The wrist of a robot arm swings about a cross axis y between two fork arms 74 mm apart, whose web is 84 mm behind that axis. At y = 28 a reducer's Ø40 output drives it with up to 37 N m, through eight M3 on a 26 circle and two Ø4 dowels on 33. The reducer's Ø48 housing ends at y = 31. At the other side a 25 × 37 × 7 ball bearing lies from y = -34 to -27, and cables come in through its middle. A 40 mm square motor, 96 long, stands inside from z = -48 upward, with lead caps out to y = -25.5. Its mount closes the bottom at z = -48, with M4 at (±32, ±27) and Ø4 dowels at (±33, 0). Dusty shops; 300 a year.

A motor inside and a bearing on each side call for a thick-walled cup that is open at the bottom. I sand-cast it in A356 and mill it from three sides.

It is 78 × 70 mm, 2 clear of each fork arm. The top is an arc of radius 65 about the swing axis, so it passes the fork's web with 19 mm to spare.

The 54 × 50 cavity is set 2 mm toward the bearing. That gives the lead caps 1.5 mm and leaves room for the output's screw heads on the other side.

Those screws go in from inside, through the Ø37 bearing hole opposite, and clamp a 4 mm web. The dowels alone could take the peak: 37 / 0.033 = 1.1 kN each, or 89 MPa in shear.

The bearing's seat has no shoulder, so the outer ring can float and the reducer alone fixes the wrist sideways.

The part in build123d (millimetres):

```python
"""Wrist body."""

import math
from collections import namedtuple
from functools import cache
from build123d import *

DRAFT = 1  # degrees, on sand-cast walls
STOCK = 3  # on cast faces that are machined
LEAD_IN = 0.5  # chamfer at seats and spigots
RING_LEAD = (2, 30)  # length and angle of the lead-in of a seat that an O-ring enters
PLAY = 0.04  # off a spigot, in its H7 seat
SLOT_FLOAT = 0.5  # each way along its slot, for a dowel that only clocks
DRILL_POINT, JIG_POINT = 140, 118  # degrees, on the mill and in the jig
ZERO_HOLE = (3, 5)  # a reamed hole on each side of a joint takes the two pins of the gauge that sets its zero
PITCH = {3: 0.5, 4: 0.7, 5: 0.8, 6: 1, 8: 1.25, 10: 1.5, 12: 1.75, 16: 2, 25: 1.5}
CLEAR = {3: 3.4, 4: 4.5, 5: 5.5, 6: 6.6, 8: 9, 10: 11, 12: 13.5, 16: 18}
SUNK_HEAD = 2.24  # ISO 10642: head over thread
CENTRE = [(0, 0)]


def polar(d, count, first=0):
    return [(d / 2 * math.cos(a), d / 2 * math.sin(a)) for a in (math.radians(first + 360 * k / count) for k in range(count))]


def corners(u, v, at=(0, 0)):
    return [(at[0] + i * u, at[1] + k * v) for i, k in ((1, 1), (-1, 1), (-1, -1), (1, -1))]


J5 = namedtuple("Flat", "flange flange_t seat circle body back cover cover_y output output_y bolts")(62, 3, 42, 56, 48, 48, 44, 53.5, 40, 28, 26)  # size 17
J5_DOWELS, J5_WASHER = polar(33, 2), (32, 1)
BEARING, BEARING_Y = (25, 37, 7), -34  # 6805-2RS
BEARING_PLAY = 0.01
WRIST_W, WRIST_Y, WRIST_Z, WRIST_CROWN = 78, 35, (-48, 65), 13
WRIST_ROOM, WRIST_ROOM_Y, WRIST_WEB = (54, 50, 54), -2, 4
J5_ZERO_Z = 58
MOUNT_SCREWS = corners(32, 27)
MOUNT_DOWELS = [(33, 0), (-33, 0)]


def outline(points):
    """A polygon through (u, v) or (u, v, corner radius)."""
    ends = []
    for before, here, after in zip(points[-1:] + points[:-1], points, points[1:] + points[:1]):
        p, r = Vector(*here[:2]), here[2] if len(here) > 2 else 0
        a, b = (Vector(*before[:2]) - p).normalized(), (Vector(*after[:2]) - p).normalized()
        half = math.acos(a.dot(b)) / 2
        ends.append((p + a * (r / math.tan(half)), p + (a + b).normalized() * (r / math.sin(half) - r), p + b * (r / math.tan(half))) if r else (p, None, p))
    return closed(ends)


def wrapped(circles):
    """The outline that a band takes anticlockwise round circles (u, v, r); it passes inside those with a negative r."""
    normals = [math.atan2(b[1] - a[1], b[0] - a[0]) - math.acos(max(-1, min(1, (a[2] - b[2]) / math.dist(a[:2], b[:2])))) for a, b in zip(circles, circles[1:] + circles[:1])]
    ends = []
    for (u, v, r), come, go in zip(circles, normals[-1:] + normals[:-1], normals):
        turn = (go - come) % math.tau if r > 0 else -((come - go) % math.tau)
        first, middle, last = (Vector(u + r * math.cos(come + turn * k), v + r * math.sin(come + turn * k)) for k in (0, 0.5, 1))
        ends.append((first, middle if r else None, last))
    return closed(ends)


def closed(ends):
    """A face from corners (start, middle of the arc or None, end), with straight lines between them."""
    edges = []
    for (first, middle, last), (following, _, _) in zip(ends, ends[1:] + ends[:1]):
        gap = (following - last).length > 1e-3
        if middle is not None:
            edges.append(Edge.make_three_point_arc(first, middle, last if gap else following))
        if gap:
            edges.append(Edge.make_line(last, following))
    face = Face(Wire(edges))
    return face if face.normal_at().Z > 0 else -face


def rounded(w, h, r, at=(0, 0)):
    return outline([(*p, r) for p in corners(w / 2, h / 2, at)])


def disc(d, at=(0, 0)):
    return Face(Wire.make_circle(d / 2, Plane((*at, 0))))


def stadium(u0, u1, r, v=0):
    return wrapped([(u0, v, r), (u1, v, r)])


def side(y):
    """The plane across y: u along x, v along z, facing the cable side."""
    return Plane.XZ.offset(-y)


def prism(face, plane, height):
    return Solid.extrude(plane * face, plane.z_dir * height)


def drawn(face, plane, height, edge=0, draft=DRAFT):
    """A cast prism that narrows away from the plane, with its far edge rounded."""
    way = plane.z_dir * math.copysign(1, height)
    solid = Solid.extrude_taper(plane * (face if height > 0 else -face), way * abs(height), draft)
    return solid.fillet(edge, solid.faces().sort_by(Axis((0, 0, 0), way))[-1].edges()) if edge else solid


def turned(points, plane=Plane.XY):
    """A solid of revolution about the plane's normal, from (r, z) or (r, z, corner radius)."""
    return Solid.revolve(Plane.XZ * outline(points), 360, Axis.Z).transform_shape(plane.reverse_transform)


def block(x0, x1, y0, y1, z0, z1):
    return Solid.make_box(abs(x1 - x0), abs(y1 - y0), abs(z1 - z0), Plane((min(x0, x1), min(y0, y1), min(z0, z1))))


def remove(*solids):
    add(list(solids), mode=Mode.SUBTRACT)


def spots(plane, height, way, at=CENTRE):
    """Places on a face at that height over the plane; their z points out of the metal, along the plane's normal (1) or against it (-1)."""
    return [Plane(plane.from_local_coords((u, v, height)), plane.x_dir, plane.z_dir * way).location for u, v in at]


def on_y(y, way, at=CENTRE):
    return spots(Plane.XZ, -y, -way, at)


def on_z(z, way, at=CENTRE):
    return spots(Plane.XY, z, way, at)


def lean(height):
    """What the draft takes off a wall at that height over the parting."""
    return height * math.tan(math.radians(DRAFT))


Holes = namedtuple("Holes", "kind at d depth above fine point", defaults=[0, None, DRILL_POINT])


def pitch_of(holes):
    return holes.fine or PITCH[holes.d]


def core_depth(holes):
    return holes.depth + 3 * pitch_of(holes)


def point_length(d, angle=DRILL_POINT):
    return d / 2 / math.tan(math.radians(angle / 2))


def slot_outline(holes):
    return stadium(-SLOT_FLOAT, SLOT_FLOAT, (holes.d + PLAY) / 2)


def drill(*groups):
    """Cuts groups of holes in the part that is being built."""
    tools = []
    for holes in groups:
        r, top = holes.d / 2, holes.above + 0.5
        profile = [(0, top), (r, top), (r, -holes.depth), (0, -holes.depth)]
        if holes.kind == "seat":
            profile[1:2] = [(r + LEAD_IN + top, top), (r, -LEAD_IN)] if not holes.above else [(r + LEAD_IN, top), (r + LEAD_IN, 0), (r, -LEAD_IN)]
        if holes.kind == "ring seat":
            profile[1:2] = [(r + (RING_LEAD[0] + top) * math.tan(math.radians(RING_LEAD[1])), top), (r, -RING_LEAD[0])]
        if holes.kind == "sunk":
            bore = CLEAR[holes.d] / 2
            profile[1:3] = [(SUNK_HEAD * r + top, top), (bore, bore - SUNK_HEAD * r), (bore, -holes.depth)]
        if holes.kind == "tap":
            core = r - pitch_of(holes) / 2
            profile[3:] = [(core, -holes.depth), (core, -core_depth(holes)), (0, -core_depth(holes) - point_length(2 * core))]
        if holes.kind == "ream":
            profile[3] = (0, -holes.depth - point_length(holes.d, holes.point))
        tool = prism(slot_outline(holes), Plane.XY.offset(-holes.depth), holes.depth + top) if holes.kind == "slot" else turned(profile)
        tools += [tool.moved(place) for place in holes.at]
    remove(*tools)


def zero_holes(at):
    return Holes("ream", at, *ZERO_HOLE, 0.5, point=JIG_POINT)


J5_OUTPUT_BOLTS = polar(J5.bolts, 8, 22.5)
WRIST_MOUTH = Holes("flat", on_y(WRIST_Y, 1), J5.body + 3, WRIST_Y - J5.output_y - 2)
WRIST_SEAT = Holes("seat", on_y(J5.output_y + 2, 1), J5.output, 2)
WRIST_HOLES = Holes("drill", on_y(J5.output_y, 1, J5_OUTPUT_BOLTS), CLEAR[3], WRIST_WEB + 1)
WRIST_OUTPUT_PINS = Holes("ream", on_y(J5.output_y, 1, J5_DOWELS), 4, WRIST_WEB + 2)
WRIST_SPOT = Holes("flat", on_y(J5.output_y - WRIST_WEB - 1, -1), J5_WASHER[0] + 0.5, 1)  # inside, under the washer of the output screws
WRIST_BEARING_SEAT = Holes("seat", on_y(BEARING_Y, -1), BEARING[1] + BEARING_PLAY, BEARING[2] + 1, 1)
MOUNT_TAPS = Holes("tap", on_z(WRIST_Z[0], -1, MOUNT_SCREWS), 4, 13)
WRIST_PIN, WRIST_SLOT = (Holes(kind, on_z(WRIST_Z[0], -1, [at]), 4, 7) for kind, at in zip(("ream", "slot"), MOUNT_DOWELS))
WRIST_ZERO = zero_holes(on_y(lean(J5_ZERO_Z - WRIST_Z[0] + STOCK) - WRIST_Y, -1, [(0, J5_ZERO_Z)]))


@cache
def wrist_body_body():
    low, top = WRIST_Z
    crown = ((WRIST_W / 2) ** 2 + WRIST_CROWN**2) / (2 * WRIST_CROWN)
    with BuildPart() as body:
        add(drawn(rounded(WRIST_W, 2 * WRIST_Y, 5), Plane.XY.offset(low - STOCK), top - low + STOCK + 1))
        add(prism(disc(2 * crown, (0, top - crown)), side(50), 100).fuse(block(-50, 50, -50, 50, -60, top - 30)), mode=Mode.INTERSECT)
        fillet(body.faces().sort_by(Axis.Z)[-1].edges(), 3)
    return body.part


def wrist_body_room():
    room = prism(rounded(*WRIST_ROOM[:2], 4, (0, WRIST_ROOM_Y)), Plane.XY.offset(WRIST_Z[0] - STOCK), WRIST_ROOM[2] - WRIST_Z[0] + STOCK)
    return room.fillet(3, room.faces().sort_by(Axis.Z)[-1].edges())


with BuildPart() as wrist:
    add(wrist_body_body())
    remove(wrist_body_room())
    split(bisect_by=Plane.XY.offset(WRIST_Z[0]))
    drill(WRIST_MOUTH, WRIST_BEARING_SEAT, WRIST_SPOT)
    drill(WRIST_SEAT, WRIST_HOLES, WRIST_OUTPUT_PINS, MOUNT_TAPS, WRIST_PIN, WRIST_SLOT, WRIST_ZERO)

result = wrist.part
```
